A 2 kg jewelry box needs something under it that won't mark a polished dresser and keeps it steady when its lid is open.

The underside is a flat, painted octagon of 260 x 192 mm, with 39 mm cut off each corner. Take its centre as datum. With the lid shut, the centre of mass is close to the middle. With the lid open, it moves 46 mm towards the rear long edge, and a hand or sleeve may touch the lid's top edge, 257 mm above the table. The further back the support reaches, the harder the box is to tip.

Shut, the box may hold 2 kg and have a hand leaning on it with 100 N. It gets slid about on furniture in dry rooms. The support should not be seen from the side as a separate layer sticking out. We make 3,000 boxes a year.

The open box tips about the rear edge of whatever it stands on, so that edge should be as far back as possible. Separate feet set 15 mm in would leave the centre of mass 35 mm inside them. A full sheet of felt, 2 mm short of the base all round, leaves 48 mm, and the box then takes about 2 x 9.81 x 48 / 257 = 3.7 N at the lid's edge before it tips. That is still a light push, but it is near the most this base can give.

The 2 mm margin keeps the felt out of sight and gives the fitter some room when sticking it on. The sheet is 256 x 188 mm, with 2 mm radii at the corners.

Felt 1 mm thick is enough, because the full area spreads the load: 140 N over 45,000 mm² is 0.003 MPa. It has its own adhesive and is cut in one stroke on a steel-rule die.

The model, in CadQuery:

```python
"""Base felt. z = 0 is its face on the table; the datum, the centre of the box's underside, is at z = 1."""

from math import radians, tan
import cadquery as cq

LENGTH = 260
WIDTH = 192
CORNER = 39                 # cut off each corner at 45 degrees
MITRE = 22.5
INSIDE_R = 2                # radius at the sheet's corners
FELT, BASE_FELT_INSET = 1, 2
LONG_FACE = LENGTH - 2 * CORNER
END_FACE = WIDTH - 2 * CORNER


def face_length(face, inset):
    return face - 2 * inset * tan(radians(MITRE))


def outline(inset):
    """Corners of the plan at an inset, anticlockwise from the front face's right end."""
    x, y = LENGTH / 2 - inset, WIDTH / 2 - inset
    a, b = face_length(LONG_FACE, inset) / 2, face_length(END_FACE, inset) / 2
    return [(a, -y), (x, -b), (x, b), (a, y), (-a, y), (-x, b), (-x, -b), (-a, -y)]


inset = BASE_FELT_INSET

result = (
    cq.Workplane("XY")
    .polyline(outline(inset))
    .close()
    .extrude(FELT)
    .edges("|Z")
    .fillet(INSIDE_R)
)
```
